This is the body of a motor encoder. It carries a central shaft and three geared turn counters, and keeps gear grease away from the optics. Zero is its seat on the motor; distances go rearward, and angles are seen from the rear.

- Motor: 88 mm register; M3 × 8 screws on an 82 circle, every 120° from 30°; 3 mm guide pins on an 81 circle at 0° and 195°.
- Gears: from 0 to 4, within 33.3 mm of the axis.
- Centre: two 16 × 5 bearings, rims 18 × 1.1.
- Counters at 21 mm/0°, 21.25/90°, 21.5/180°: two 7 × 3 bearings each, rims 8.1 × 0.8. For all shafts, rims seat at 5 and 15.
- Circuit board at 23: M2.5 × 6 screws on a 56 circle, every 120° from 30°, 2 mm dowels at 120° and 305°. It reads a 33 mm disc across 0.3 mm.
- Lamp: 4.7 mm can, 14 below the axis; wire bush, 5.5 mm, 20 below.

Up to 105 °C, 5,000 a year.

One floor can both carry the bearings and part grease from glass. I make it a deck 2.5 mm thick at 5 mm, with a skirt round the gears below it and bosses and posts above. A die casting in A380 gives all that in one piece; fits, holes and the faces at 0, 15 and 23 are machined. The underside of the deck, where the front rims seat, stays as cast, and so does the face at 3 under the heads of the M3 screws. The wire bush alone would leave grease a way through the floor to the glass: its bore is 3.6 mm, and the lamp's two wires, 0.8 mm each, fill only a tenth of it. I therefore have the rest filled with epoxy once they are through, before the board goes on; a thick grade stays in the open bore until it cures.

The 0.3 mm reading gap depends on the height between the bearing bosses at 15 and the board's posts at 23. Both are therefore faced in one holding, and the counters' bores are reamed in it too. The central bore is turned together with the register, so the two run true.

The seats are 16.02 and 7.02 mm. Their slight play is for retaining compound, which spares the small bearings a press fit. The dowels are bonded in the same way, in seats 4 mm deep.

A 3 mm rim, 87.9 mm across, centres the base on the motor. The guide pins get 3.3 mm holes with lead-ins, since they only steer it on; their uneven angles allow one position.

The part in build123d (millimetres):

```python
"""Encoder base."""

from functools import cache
from math import cos, radians, sin, tan
from build123d import *

STOCK = 0.5
CORE_DRAFT = 3
CAST_R = 1.5  # inside corners of castings
SPIGOT_PLAY = 0.1  # H8/f7, off the spigot's diameter
PITCH = {2.5: 0.45, 3: 0.5, 4: 0.7, 6: 1, 8: 1.25}  # ISO metric coarse
TAP_DRILL = {2.5: 2.05, 3: 2.5, 4: 3.3, 6: 5, 8: 6.8}
CLEARANCE = {2.5: 2.7, 3: 3.4, 4: 4.5, 6: 6.6, 8: 9}
GLUE_GAP = 0.05
ENCODER_AT = 180
GUIDE_HOLE = 3.3
GUIDE_CIRCLE, GUIDE_ANGLES = 81, (0, 195)  # uneven, so that it goes on one way only
BASE_D, BASE_FLANGE_T, BASE_CIRCLE, SKIRT_BORE, BASE_WALL = 88, 3, 82, 69, 2.5
DECK_AT, BOSS_END_AT, MAIN_BOSS_D, SPINDLE_BOSS_D = 185, 195, 21, 11
POST_D, POST_CIRCLE, POST_ANGLE = 6, 56, 30
PEG_D = 2
PEG_DEEP = 4
PEG_ANGLES = (120, 305)
MAIN_BEARING = (8, 16, 5)
SPINDLE_BEARING = (3, 7, 3)
MODULE = 0.5
PINION_TEETH = 41
WHEEL_TEETH, WHEEL_ANGLES = (43, 44, 45), (0, 90, 180)  # their angles repeat after 85,140 turns
MAIN_SEAT_D, SPINDLE_SEAT_D, PEG_SEAT_D = MAIN_BEARING[1] + 0.02, SPINDLE_BEARING[1] + 0.02, PEG_D + 0.02  # for retaining compound
BOARD_AT = 203
BOARD_T = 1.6
LAMP_Y = -14
LAMP_D = 4.7
LAMP_HOLE = LAMP_D + 2 * GLUE_GAP
BUSH_Y = -20
BUSH_D = 5.5  # the bush is filled with epoxy round the lamp's wires, to keep grease from the optics


def polar(radius, angle):
    return radius * cos(radians(angle)), radius * sin(radians(angle))


def circle_of(diameter, count, first):
    return [polar(diameter / 2, first + 360 * k / count) for k in range(count)]


def slope(length, angle):
    return length * tan(radians(angle))


def half_section(points):
    """The section of a round piece: (radius, z) or (radius, z, fillet) at each corner."""
    with BuildSketch(Plane.XZ) as section:
        with BuildLine():
            Polyline(*[p[:2] for p in points], close=True)
        make_face()
        for p in points:
            if len(p) > 2:
                fillet(section.vertices().sort_by_distance((p[0], p[1], 0))[0], p[2])
    return section.sketch


def facing_front(z):
    return Plane((0, 0, z), x_dir=(1, 0, 0), z_dir=(0, 0, -1))


def tap_depths(size, engaged):
    """Depth of the thread and of its core hole, for a screw that enters so far."""
    thread = round(engaged + 1.6 * PITCH[size], 1)
    return thread, round(thread + 1.7 * PITCH[size], 1)


def tapped(size, engaged):
    """A blind tapped hole below each current location."""
    thread, core = tap_depths(size, engaged)
    for diameter, depth in ((size, thread), (TAP_DRILL[size], core)):
        Cylinder(diameter / 2, depth, align=(Align.CENTER, Align.CENTER, Align.MAX), mode=Mode.SUBTRACT)


def sunk(diameter, depth):
    Cylinder(diameter / 2, depth, align=(Align.CENTER, Align.CENTER, Align.MAX), mode=Mode.SUBTRACT)


BASE_SCREWS = circle_of(BASE_CIRCLE, 3, POST_ANGLE)
GUIDES = [polar(GUIDE_CIRCLE / 2, angle) for angle in GUIDE_ANGLES]
POSTS = circle_of(POST_CIRCLE, 3, POST_ANGLE)
PEGS = [polar(POST_CIRCLE / 2, angle) for angle in PEG_ANGLES]
SPINDLES = [polar(MODULE * (PINION_TEETH + teeth) / 2, angle) for teeth, angle in zip(WHEEL_TEETH, WHEEL_ANGLES)]
BOARD_SCREW = (2.5, 6, 6 - BOARD_T)
DECK_Z, BOSS_Z, POST_Z = DECK_AT - ENCODER_AT, BOSS_END_AT - ENCODER_AT, BOARD_AT - ENCODER_AT
BASE_R = (BASE_D - SPIGOT_PLAY) / 2
BASE_PILOT = [(SKIRT_BORE / 2 - 1, 0), (BASE_R - 0.5, 0), (BASE_R, 0.5), (BASE_R, BASE_FLANGE_T + 1)]


@cache
def base_casting():
    """Gears run under the deck, the optics above it; z = 0 on the seat on the motor."""
    skirt, top = SKIRT_BORE / 2, DECK_Z + BASE_WALL
    with BuildPart() as casting:
        revolve(half_section([(0, DECK_Z), (skirt - 0.5, DECK_Z, 1), (skirt, -STOCK), (BASE_R + STOCK + 0.2, -STOCK), (BASE_R + STOCK, BASE_FLANGE_T),
                              (skirt + BASE_WALL, BASE_FLANGE_T, 0.8), (skirt + BASE_WALL - 0.3, top, CAST_R), (0, top)]), Axis.Z)
        with BuildSketch(Plane.XY.offset(top - 1)):
            Circle(MAIN_BOSS_D / 2 + 0.4)
            with Locations(*SPINDLES):
                Circle(SPINDLE_BOSS_D / 2 + 0.4)
        extrude(amount=BOSS_Z + STOCK - top + 1, taper=CORE_DRAFT)
        fillet(casting.edges(Select.NEW), 0.8)
        with BuildSketch(Plane.XY.offset(top - 1)):
            with Locations(*POSTS, *PEGS):
                Circle(POST_D / 2 + slope(POST_Z - top, 2))
        extrude(amount=POST_Z + STOCK - top + 1, taper=2)
        fillet(casting.edges(Select.NEW), 0.8)
        with BuildSketch(Plane.XY.offset(DECK_Z)):  # cored leads for the bearings' bores
            Circle(MAIN_BEARING[1] / 2 - 0.3)
            with Locations(*SPINDLES):
                Circle(SPINDLE_BEARING[1] / 2 - 0.3)
        extrude(amount=BOSS_Z + STOCK - DECK_Z, taper=CORE_DRAFT, mode=Mode.SUBTRACT)
    return casting.part


with BuildPart() as base:
    add(base_casting())
    revolve(half_section([*BASE_PILOT, (BASE_R + 3, BASE_FLANGE_T + 1), (BASE_R + 3, -2), (BASE_PILOT[0][0], -2)]), Axis.Z, mode=Mode.SUBTRACT)
    # Bosses and posts are faced in one holding, since they set the reading gap
    with Locations((0, 0, BOSS_Z + 2 * STOCK)):
        sunk(MAIN_BOSS_D + 1, 2 * STOCK)
        with Locations(*SPINDLES):
            sunk(SPINDLE_BOSS_D + 1, 2 * STOCK)
    with Locations((0, 0, POST_Z + 2 * STOCK)):
        sunk(BASE_D, 2 * STOCK)
    with Locations(facing_front(DECK_Z)):
        CounterSinkHole(MAIN_SEAT_D / 2, MAIN_SEAT_D / 2 + 0.3, BOSS_Z, 90)
    with Locations(*[(x, y, BOSS_Z) for x, y in SPINDLES]):
        sunk(SPINDLE_SEAT_D, BOSS_Z)
    for y, diameter in ((LAMP_Y, LAMP_HOLE), (BUSH_Y, BUSH_D)):
        with Locations((0, y, BOSS_Z)):
            sunk(diameter, BOSS_Z)
    with Locations(*[(x, y, BASE_FLANGE_T) for x, y in BASE_SCREWS]):
        sunk(CLEARANCE[3], BASE_FLANGE_T)
    with Locations(*[(x, y, POST_Z) for x, y in POSTS]):
        tapped(BOARD_SCREW[0], BOARD_SCREW[2])
    with Locations(*[(x, y, POST_Z) for x, y in PEGS]):
        sunk(PEG_SEAT_D, PEG_DEEP)
        sunk(PEG_D - 0.2, PEG_DEEP + 1)
    with Locations(*[Pos(x, y) * Rot(180, 0, 0) for x, y in GUIDES]):
        CounterSinkHole(GUIDE_HOLE / 2, GUIDE_HOLE / 2 + 0.5, BASE_FLANGE_T, 90)

result = base.part
```
